- Supports the thin plastic skins of a drone's wing ahead of the spar, so that they stay smooth in hot sun. Flat panels must stay under 35 wide.
- Datum: x out from the drone's centreline, z up from the wing's flat underside.
- It stands on a line 190 ahead of the trailing edge; the spar's strips begin 30 behind it.
- Room between the skins, less glue: z = 1.1 to 28.6 at x = 128, and 2.5 to 17.6 at x = 1285, where the tip begins.
- Five ribs, 3 thick, start at x = 260, 455, 718, 900 and 1100. Each has a slot 2.15 wide, open upward from mid-height.
- A latch stud ends at x = 125.3.
- In the left wing a 5 mm tube crosses at x = 850, z = 8.6.
- The piece is lowered in from above. One per wing, 400 a year.

The web only has to hold two skins apart and straight, so it should be thin and light. Plywood 2 thick fits the ribs' slots, glues well to the skins and swells little with heat. It is laser cut, since the height changes all along.

It runs from x = 128.3, 3 clear of the latch stud, to 1285. Its edges follow the skins through ten stations, and the height falls from about 27 to 15. On its line it leaves a flat panel of 29 before the spar's strips, inside the limit of 35.

Slots 3.15 wide, open at the bottom up to mid-height, drop over the five ribs. The web and the ribs then hold each other upright while the glue sets. A notch 6 wide, up to z = 11.6, clears the tube at x = 850. Cutting it in every web lets one piece serve both wings.

CAD program (CadQuery, mm):

```python
"""Nose web, drawn lying flat: x runs out from the drone's centreline, the height over the wing's flat underside lies along y, and the thickness along z."""

import math
import cadquery as cq

SKIN_BOND = 0.18  # glue line inside the skins of wing and tail, and between two formed halves
PLY = 3
THIN_PLY = 2
PLATE = 3
SLOT_PLAY = 0.15
SEMI_SPAN = 1300
ROOT_X = 116
ROOT_GAP = 0.3
TIP_CAP = 3
INCIDENCE = 2
ROOT_CHORD, TIP_CHORD, ROOT_THICK, TIP_THICK = 250, 210, 31, 24.5
WING_WEDGE, WING_FLAT, WING_EDGE = 13.5, 62, 2.4  # the straight rear of the section
UPPER_SKIN, LOWER_SKIN = 1.05, 0.95
SKIN_ROOT, SKIN_TIP = ROOT_X + ROOT_GAP, SEMI_SPAN - TIP_CAP
RIB_X = (260, 455, 718, 900, 1100)
PITOT_X = 850
PITOT_D = 5
PITOT_Z = 8.6
SPIGOT = 12


def tan(degrees):
    return math.tan(math.radians(degrees))


def about(middle, size):
    return middle - size / 2, middle + size / 2


def steps(first, last, count):
    return [first + (last - first) * k / count for k in range(count + 1)]


def nose_curve(spans, inset):
    """An aerofoil's curve through cubic Bezier spans from the leading edge aft, moved to its right by inset."""
    points, rates = [], []
    for k, span in enumerate(spans):
        a, b, c, d = (cq.Vector(*point) for point in span)
        for t in steps(0, 1, 8)[bool(k):]:
            rate = ((b - a) * (1 - t) ** 2 + (c - b) * (2 * t * (1 - t)) + (d - c) * (t * t)) * (3 / 8)
            point = a * (1 - t) ** 3 + b * (3 * t * (1 - t) ** 2) + c * (3 * t * t * (1 - t)) + d * t ** 3
            points.append(point + cq.Vector(rate.y, -rate.x).normalized() * inset)
            rates.append(rate)
    points[0] = cq.Vector(*spans[0][0]) + cq.Vector(abs(inset), 0)
    return cq.Edge.makeSpline(points, tangents=[rates[0], rates[-1]], parameters=list(range(len(points))), scale=False)


def foil_side(chord, nose, high, flat_length, wedge, edge, inset=0, crest_share=0.33):
    """The curved front of an aerofoil's upper side. The trailing edge is at x = 0; the last flat_length is a straight wedge."""
    crest, handle = -chord * (1 - crest_share), 0.23 * (chord - flat_length)
    ease, rise = 0.3 * (-flat_length - crest), high - nose
    front = [(-chord, nose), (-chord + 0.04 * rise, nose + rise / 2), (crest - handle, high), (crest, high)]
    rear = [(crest, high), (crest + handle, high), (-flat_length - ease, edge + (flat_length + ease) * tan(wedge)), (-flat_length, edge + flat_length * tan(wedge))]
    return nose_curve([front, rear], inset)


def wing_size(x):
    """Chord, height of the leading edge and thickness."""
    share = (x - ROOT_X) / (SEMI_SPAN - ROOT_X)
    chord = ROOT_CHORD + (TIP_CHORD - ROOT_CHORD) * share
    return chord, LOWER_SKIN + chord * tan(INCIDENCE), ROOT_THICK + (TIP_THICK - ROOT_THICK) * share


def wing_upper(x, inset=0):
    return foil_side(*wing_size(x), WING_FLAT, WING_WEDGE, WING_EDGE, inset)


def wing_lower(x, inset=0):
    chord, nose, _ = wing_size(x)
    return nose_curve([[(-chord, nose), (-chord + 0.2, 0.3 * nose), (-0.9 * chord, 0), (-0.74 * chord, 0)]], -inset)


CAP_FOOT = LOWER_SKIN + SKIN_BOND
SPAR_ROOT, SPAR_TIP = SKIN_ROOT + PLATE, SKIN_TIP - SPIGOT


def height(curve, y):
    """Height of a section's curve at y, found by halving its length."""
    low, high = 0.0, 1.0
    for _ in range(40):
        middle = (low + high) / 2
        if curve.positionAt(middle).x < y:
            low = middle
        else:
            high = middle
    return curve.positionAt((low + high) / 2).y


def wing_room(x, y):
    """Floor and ceiling between the skins, less the glue lines."""
    return height(wing_lower(x, CAP_FOOT), y), height(wing_upper(x, UPPER_SKIN + SKIN_BOND), y)


y, first, last = -190, SPAR_ROOT + 9, SPAR_TIP  # y of the middle, first and last x
rooms = [(x, *zip(*(wing_room(x, face) for face in about(y, THIN_PLY)))) for x in steps(first, last, round((last - first) / 130))]
foot = [(x, max(floors)) for x, floors, _ in rooms]
top = [(x, min(ceilings)) for x, _, ceilings in rooms]

result = cq.Workplane("XY").polyline(foot + top[::-1]).close().extrude(THIN_PLY)

# Where a rib crosses the web, their slots meet at half height
for x in RIB_X:
    z = round(sum(wing_room(x, y)) / 2, 1)
    slot = cq.Workplane("XY").center(x + PLY / 2, z / 2).rect(PLY + SLOT_PLAY, z).extrude(THIN_PLY)
    result = result.cut(slot)

pitot_low, pitot_high = -10, PITOT_Z + PITOT_D / 2 + 0.5
pitot = (
    cq.Workplane("XY")
    .center(PITOT_X, (pitot_low + pitot_high) / 2)
    .rect(PITOT_D + 1, pitot_high - pitot_low)
    .extrude(THIN_PLY)
    .edges("|Z")
    .fillet(2.5)
)
result = result.cut(pitot)
```
